CO2 enters our cell-culture incubator through a fitting in the chamber's rear wall. The fitting must mix the gas with chamber air before letting it go, and it must come out from the chamber side for service.

Measured from the wall's inner face, on the hole's axis:

- The wall is 1 mm thick with a 10.2 mm hole. An M10x1 nut, 5 mm high, is welded behind it.
- A silicone washer of 18 x 10 x 1 mm seals on the inner face, squeezed to 0.8 mm.
- Into the chamber there is room for 39 mm, up to the shelves' rear edge.
- Behind the wall is a 20 mm gap, then a jacket with an 8 mm hole that passes only the supply tube.

The supply tube is 6 mm outside. The jet pipe is 2 mm outside, 1 mm bore and 28 mm long. Both are stainless and will be silver brazed in. Gas comes at 1 bar.

Air is at 37 °C and over 85 % humidity, with 180 °C when sterilising; surfaces are wiped with 70 % ethanol. Make 1,500 a year.

Every surface is round or hexagonal, so I turn it from 316 hexagon bar, which bears the humid air, the ethanol and 180 °C.

The nose is 8 mm thick with a 4 mm mixing bore, 30 mm long. The jet pipe ends 10 mm inside its mouth, and the jet drags air along through the ring round the pipe. That ring has 9.4 mm². One 2.5 mm cross-hole, 12 mm behind the jet's tip, opens both sides and gives 9.8 mm², so the inlets don't throttle the ring.

The 19 mm hexagon takes a spanner from the chamber and covers the 18 mm washer. The nose reaches about 33 mm into the chamber, 6 mm short of the shelves.

Behind the collar, a groove 1.5 mm wide lets the threading tool run out ahead of the nut. The threaded tail is 14 mm long and ends 8 mm before the jacket. Its 6.1 mm socket, 8 mm deep, and the 2.1 mm pipe seat leave 0.1 mm on diameter for the braze.

The part in CadQuery (millimetres):

```python
"""Nozzle. z runs to the back from the collar's sealing face, which lies 0.8 mm into the chamber from the wall's inner face."""

import math

import cadquery as cq

MIX_D = 4
MIX_L = 30
NOZZLE_D = 8
COLLAR_D = 19
COLLAR_T = 3
NOZZLE_TAIL = 14
JET_D = 2
TUBE_D = 6
TUBE_SEAT = 8
NOZZLE_NOSE = -MIX_L - COLLAR_T + 1
SUCTION_Z = -10
SUCTION_D = 2.5
BRAZE_GAP = 0.1
RELIEF = 1.5
NOZZLE_PROFILE = [(NOZZLE_D / 2 - 0.5, NOZZLE_NOSE), (NOZZLE_D / 2, NOZZLE_NOSE + 0.5), (NOZZLE_D / 2, -COLLAR_T), (0.6 * COLLAR_D, -COLLAR_T), (0.6 * COLLAR_D, 0), (5, 0), (5, NOZZLE_TAIL - 0.8), (4.2, NOZZLE_TAIL)]


def round_bar(d, z0, z1):
    return cq.Workplane("XY", origin=(0, 0, z0)).circle(d / 2).extrude(z1 - z0)


def fitting(profile):
    """Turned from hexagon bar; it screws in from the chamber, into a nut that is welded behind the wall."""
    hexagon = cq.Workplane("XY").polygon(6, COLLAR_D / math.cos(math.pi / 6)).extrude(50, both=True)
    relief = cq.Workplane("XY").circle(COLLAR_D / 2).circle(8.6 / 2).extrude(RELIEF)
    return (
        cq.Workplane("XZ")
        .polyline(profile)
        .close()
        .revolve(360, (0, 0), (0, 1))
        .intersect(hexagon)
        .cut(relief)
        .cut(round_bar(TUBE_D + BRAZE_GAP, NOZZLE_TAIL - TUBE_SEAT, NOZZLE_TAIL))
    )


suction = cq.Workplane("YZ", origin=(0, 0, SUCTION_Z)).circle(SUCTION_D / 2).extrude(5, both=True)

result = (
    fitting([(0, NOZZLE_NOSE), *NOZZLE_PROFILE, (0, NOZZLE_TAIL)])
    .cut(round_bar(MIX_D, NOZZLE_NOSE, NOZZLE_NOSE + MIX_L))
    .cut(round_bar(JET_D + BRAZE_GAP, NOZZLE_NOSE, NOZZLE_TAIL))
    .cut(suction)
)
```
